- Covers the nut on top of a damper strut on a robotic mower, and must come off without tools.
- Datum: the flat top of the strut's bracket. A round turret stands on it, 28.4 mm across at its root, narrowing 2.7° a side to its top at 24.5 mm, where its edge is rounded to 3.5 mm.
- An M4 stud rises through the turret and ends at 34.5 mm. Its nut is 7 mm across flats and 3.2 mm high.
- No load except the hand that turns it. Sun, rain, wet grass and knocks from branches.
- 100,000 a year.

The stud already stands 6.8 mm above its nut, so the cap can screw onto it and needs no fastener of its own. Plastic threads would wear with repeated removal, so an M4 brass insert is melted into a 5 mm hole and engages the stud's last 6 mm.

The body is a moulded PA6-GF30 cup, 33 mm across, with a wall of about 2 mm. It clears the turret's side by 0.25 mm and is screwed down until its ceiling lands on the turret's top. The rim then still stands 0.2 mm above the bracket. A 9 mm wide pocket lets it turn freely over the nut's corners.

For the fingers there is a flat grip of 13 × 19 mm at its root, rising to 43 mm. Solid, it would sink as it cools, and two round cores about 2 mm across would not prevent that: they leave lumps some 5 mm thick beside and above them, against 2 mm in the cup. So a crescent core stands at each end of the grip and reaches up to 40.5 mm. It leaves 2 to 2.4 mm of wall round the middle hole and 2.1 mm to the grip's sides and ends. The flats beside the insert have no room for a core and would stay up to 3.7 mm thick, so each has a finger groove, 1.3 mm deep at its foot, that leaves about 2 mm there. Where these walls meet, up to 3.3 mm remains, so a faint sink can still show on the grip.

The part in CadQuery (millimetres):

```python
"""Strut cap."""

import math
import cadquery as cq

DRAFT = 0.8
INSERT_D, INSERT_LENGTH = 5, 6  # the hole for an M4 heat-set insert, and the root of its knurl
TURRET_D = 28.4
TURRET_TOP = 24.5
TURRET_DRAFT = 2.7
CAP_D, CAP_HIGH, CAP_GRIP = 33, 27, (13, 19, 43)
CAP_INSERT = TURRET_TOP + 4  # the cap is screwed by hand onto the stud's end, over its nut


def tan(degrees):
    return math.tan(math.radians(degrees))


def block(wide, long, z0, z1, draft, radius):
    """A block with round corners about Z; it narrows from z0 to z1 by its draft."""
    base = cq.Sketch().rect(wide, long).vertices().fillet(radius)
    return cq.Workplane("XY", origin=(0, 0, z0)).placeSketch(base).extrude(z1 - z0, taper=draft)


def boss(u, v, tip, root, d, draft=DRAFT):
    """A drafted round boss or cored hole that is d across at its tip."""
    high = root - tip
    return cq.Workplane(obj=cq.Solid.makeCone(d / 2, d / 2 + high * tan(draft), high, cq.Vector(u, v, tip)))


def turned(profile):
    """A section of (r, z) corners, revolved about Z."""
    return cq.Workplane("XZ").polyline(profile).close().revolve(360, (0, 0, 0), (0, 1, 0))


def strut_cap_room():
    """For the turret, the nut, the insert and the stud's end; two crescent cores thin the grip's walls."""
    r, top, seat = TURRET_D / 2 + 0.25, CAP_GRIP[2] - 2.5, CAP_INSERT + INSERT_LENGTH + 1.5
    room = turned([
        (0, 0),
        (r, 0),
        (r - TURRET_TOP * tan(TURRET_DRAFT), TURRET_TOP),
        (INSERT_D / 2, TURRET_TOP),
        (INSERT_D / 2, seat),
        (2.4, seat),
        (2.3, top),
        (0, top),
    ])
    room = room.edges(cq.selectors.RadiusNthSelector(-2)).fillet(2)  # the turret's shoulder
    nut = block(9, 14.6, TURRET_TOP - 1, CAP_INSERT, 1, 4)
    column = boss(0, 0, CAP_INSERT - 1, top + 1, INSERT_D + 4)  # 2 mm of wall round the insert
    middle = (  # it ends the crescents' horns bluntly
        cq.Workplane("XY", origin=(0, 0, top + 1))
        .rect(10, 6.4)
        .extrude(CAP_INSERT - 1 - (top + 1), taper=DRAFT)
    )
    cores = block(8.4, 14.4, CAP_INSERT - 0.5, top, 6, 3.8).cut(column).cut(middle)  # they lean like the grip's outside
    return room.union(nut).union(cores)


wide, long, top = CAP_GRIP
cap = (
    turned([(0, 0.2), (CAP_D / 2, 0.2), (CAP_D / 2 - 1.3, CAP_HIGH), (0, CAP_HIGH)])
    .faces(">Z").edges().fillet(3)
)
grip = block(wide, long, CAP_HIGH - 1, top, 6, 4.5).faces(">Z").edges().fillet(2)
cap = cap.union(grip).cut(strut_cap_room())
for way in (1, -1):  # for the fingers; they thin the flats beside the insert
    cap = cap.cut(boss(way * 7.7, 0, CAP_INSERT + 2, top + 1, 6, draft=2))

result = cap
```
